The shaft joins a motor coupling to the toothed pulley of a linear axis. It stands upright, and heights count from the belt's middle.

- Pulley: 17 mm wide, centred at 0, bore 15.99 mm. A loose flange, 0.61 mm thick with a 16.1 mm bore, lies on each face and must be held there.
- Lower ball bearing: 10 mm bore, from −18 to −12. It floats in its housing.
- Upper ball bearing: 17 mm bore, from +13 to +20. It locates the shaft.
- Coupling hub: 8 mm clamp bore, from +23 to +33.
- Torque up to 1.1 N m at standstill, speed up to 1,000 rpm. The belt pulls sideways with up to 450 N.
- Indoor use, 0 to 50 °C; 3,000 a year.

All fits must run true to each other, so the shaft is turned from bar and then ground on both journals and the pulley's seat in one holding.

The diameters fall away from a 19.5 mm collar. The pulley goes on from below, onto a 16.01 mm seat, and its upper flange lies against the collar. The seat's lower end is staked outward to 17 mm over the other flange, which saves a nut or ring. 304 stainless is ductile enough for that.

Below the seat, a 12.5 mm step backs the lower bearing on its 10.01 mm journal. The upper bearing sits on 17.01 mm, against the collar's other side. The 7.99 mm end for the coupling is the thinnest section: 1.1 N m twists it with 11 MPa.

CAD program (FreeCAD, mm):

```python
"""Drive shaft."""

import FreeCAD as App
import Part
from FreeCAD import Vector

BELT_Z = 46
PULLEY_W = 17
PULLEY_BORE = 16
FLANGE_T = 0.61
FLANGED_HALF = PULLEY_W / 2 + FLANGE_T
BEARINGS = {"F688": (8, 16, 5, 10.6), "6900": (10, 22, 6, 13.8), "6903": (17, 30, 7, 21.2)}  # bore, outside, width, inner ring
BEARING_FIT = 0.01
LOWER_BEARING_Z, UPPER_BEARING_Z, LOWER_COLLAR_D, UPPER_COLLAR_D = 28, 59, 12.5, 19.5
SHAFT_D, SHAFT_TOP, BEAD_D, BEAD_H = 8, 79, 17, 0.5


def drive_shaft_steps():
    """Diameter, start and end of each step, counted from the middle of the belt."""
    low, high, seat = LOWER_BEARING_Z - BELT_Z, UPPER_BEARING_Z - BELT_Z, -FLANGED_HALF - BEAD_H
    low_top, high_top = low + BEARINGS["6900"][2], high + BEARINGS["6903"][2]
    return [(BEARINGS["6900"][0] + BEARING_FIT, low, low_top), (LOWER_COLLAR_D, low_top, seat), (PULLEY_BORE + BEARING_FIT, seat, FLANGED_HALF),
            (UPPER_COLLAR_D, FLANGED_HALF, high), (BEARINGS["6903"][0] + BEARING_FIT, high, high_top), (SHAFT_D - 0.01, high_top, SHAFT_TOP - BELT_Z)]


def stepped_shaft(steps, chamfered, size):
    """Round steps (diameter, start, end), with a chamfer at each rim (diameter, z) listed."""
    cylinders = [Part.makeCylinder(d / 2, end - start, Vector(0, 0, start)) for d, start, end in steps]
    shaft = cylinders[0].multiFuse(cylinders[1:]).removeSplitter()
    rims = [e for e in shaft.Edges if isinstance(e.Curve, Part.Circle)]
    return shaft.makeChamfer(size, [e for e in rims if any(
        abs(e.Curve.Radius - d / 2) < 0.001 and abs(e.Curve.Center.z - z) < 0.001 for d, z in chamfered)])


def turned_drive_shaft(steps):
    return stepped_shaft(steps, [steps[0][:2], steps[-2][::2], steps[-1][::2]], 0.5)


shaft = turned_drive_shaft(drive_shaft_steps())
# The seat's end is staked over the lower flange
bead = Part.makeCone(PULLEY_BORE / 2 + 0.1, BEAD_D / 2, BEAD_H, Vector(0, 0, -FLANGED_HALF - BEAD_H))

result = shaft.fuse(bead).removeSplitter()
Part.show(result)
```
